This plate closes the right end of a scrubbing deck. Positions are forward of the deck's middle (+) or behind it (−), then height above the floor.

- Front roller's bearing housing: +47, 45; body 40 mm, four M4 screws on a 34 mm square.
- Rear roller, 90 mm: −47, 45; slides out through the plate. Its door has two M6 knobs at −83 and −41, 105.
- Motor: 0, 143; 22 mm spigot, four M4 on a 34 mm square; must shift 6 mm along the line to the front roller.
- Belt cover: M4 at +71, 87.5 and +31, 170.5.
- Litter tray, 46 × 74 mm: centred −122, 55; M6 knob at −123, 104.
- Hex key access: −45, 140.
- Roof channel, welded on: +97 to −150, top at 97.
- Spray bar, 12 mm tube at 1 bar, welded on watertight: +67, 103; this plate closes its end.
- Tray rail, 1.5 mm sheet, welded on under the tray and up its sides: −97 to −147, from 16.5 to 28.
- M6 weld nuts, stainless, on the inside behind the three knobs' holes.

The deck drops 12 mm as bristles wear. Belt pull reaches 160 N. Always wet; 2,000 a year.

Nearly everything here is a hole in one plane, so a laser-cut plate of 4 mm stainless 304 does it, with no bends. Four millimetres give an M4 thread more than five turns.

The lower edge is 14 mm above the floor, which leaves 2 mm after 12 mm of wear. The rear roller's opening is 93 mm wide and open at the bottom. The motor's spigot hole and its screw holes are slots along the belt, for tension.

The tray's window is 47 × 74.6 mm. It leaves only 4 to 5 mm of steel below and beside it. I accept these thin strips because the tray is light and the roof above carries the deck, but they must be held flat during welding. The plate is passivated with the deck.

The part in CadQuery (millimetres):

```python
"""Right end plate, seen from outside: x runs forward from the deck's middle, y up from the floor.

The x values in DECK_X, DECK_FRONT, DECK_REAR, TRAY_X, TRAY_KNOB and LINK_REAR run rearward instead, from a point 41 behind the deck's middle.
"""

import math
import cadquery as cq

SIDES = (-1, 1)

LINK_REAR = (4, 140)
DECK_X = -41


def grid(pitch, at=(0, 0)):
    return [(at[0] + i * pitch[0] / 2, at[1] + k * pitch[1] / 2) for i in SIDES for k in SIDES]


ROLLER_R = 45
ROLLER_OFF = 47
END_T = 4
DECK_FRONT = -138
DECK_REAR = 109
DECK_FOOT = 14
BELT_RUN, BELT_SETTING = 109, 6  # between the pulleys' axes; the motor slides in slots to tension the belt
MOTOR_Z = ROLLER_R + math.sqrt(BELT_RUN**2 - ROLLER_OFF**2)
BELT_TURN = math.degrees(math.atan2(MOTOR_Z - ROLLER_R, -ROLLER_OFF))
MOTOR_BOLTS, HOUSING_BOLTS = 34, 34
HOUSING_D = 40
COVER_EARS = [(28, 40), (120, 40)]
DOOR_SCREWS = [(-36, 60), (6, 60)]  # forward and up from the rear roller's axis
TRAY_X = (57, 105)
TRAY_Z = (18, 92)
TRAY_KNOB = (82, 104)


def belt_point(u, v):
    """From the driven roller, u towards its motor and v to the front of the belt."""
    c, s = math.cos(math.radians(BELT_TURN)), math.sin(math.radians(BELT_TURN))
    return (ROLLER_OFF + u * c + v * s, ROLLER_R + u * s - v * c)


front, rear = DECK_X - DECK_FRONT + 4, DECK_X - DECK_REAR
# the third number rounds that corner
shape = [(front, 116, 4), (front, 46, 10), (front - 32, DECK_FOOT, 10), (rear, DECK_FOOT, 6), (rear, 116, 4), (-84, 116, 10), (-50, MOTOR_Z + 34, 16), (50, MOTOR_Z + 34, 16), (84, 116, 10)]
ear_points = [belt_point(u, v) for u, v in COVER_EARS]

plate = cq.Workplane("XY").polyline([(x, y) for x, y, r in shape]).close().extrude(-END_T)
for x, y, r in shape:
    plate = plate.edges(cq.selectors.NearestToPointSelector((x, y, -END_T / 2))).fillet(r)

# the rear roller's opening, down through the foot
opening_r = ROLLER_R + 1.5
opening = (
    cq.Workplane("XY")
    .moveTo(-ROLLER_OFF - opening_r, 0)
    .lineTo(-ROLLER_OFF - opening_r, ROLLER_R)
    .threePointArc((-ROLLER_OFF, ROLLER_R + opening_r), (-ROLLER_OFF + opening_r, ROLLER_R))
    .lineTo(-ROLLER_OFF + opening_r, 0)
    .close()
    .extrude(-END_T)
)

tray_window = (
    cq.Workplane("XY")
    .box(TRAY_X[1] - TRAY_X[0] - 1, TRAY_Z[1] - TRAY_Z[0] + 0.6, END_T)
    .edges("|Z")
    .fillet(1)
    .translate((DECK_X - sum(TRAY_X) / 2, sum(TRAY_Z) / 2 + 0.3, -END_T / 2))
)

plate = cq.Workplane("XY").newObject([plate.cut(opening).cut(tray_window).val()])

plate = plate.pushPoints([(ROLLER_OFF, ROLLER_R)]).circle((HOUSING_D + 0.2) / 2).cutBlind(-END_T)
for d, points in ((22.2, [(0, MOTOR_Z)]), (4.5, grid((MOTOR_BOLTS, MOTOR_BOLTS), (0, MOTOR_Z)))):
    plate = plate.pushPoints(points).slot2D(BELT_SETTING + d, d, BELT_TURN).cutBlind(-END_T)

result = (
    plate
    # for the hex key to a screw of the deck's lift link, behind the plate
    .pushPoints([(DECK_X - LINK_REAR[0], LINK_REAR[1])])
    .circle(10 / 2)
    .cutBlind(-END_T)
    .pushPoints(grid((HOUSING_BOLTS, HOUSING_BOLTS), (ROLLER_OFF, ROLLER_R)) + ear_points)
    .circle(4 / 2)
    .cutBlind(-END_T)
    .pushPoints([(x - ROLLER_OFF, z + ROLLER_R) for x, z in DOOR_SCREWS] + [(DECK_X - TRAY_KNOB[0], TRAY_KNOB[1])])
    .circle(6.6 / 2)
    .cutBlind(-END_T)
)
```
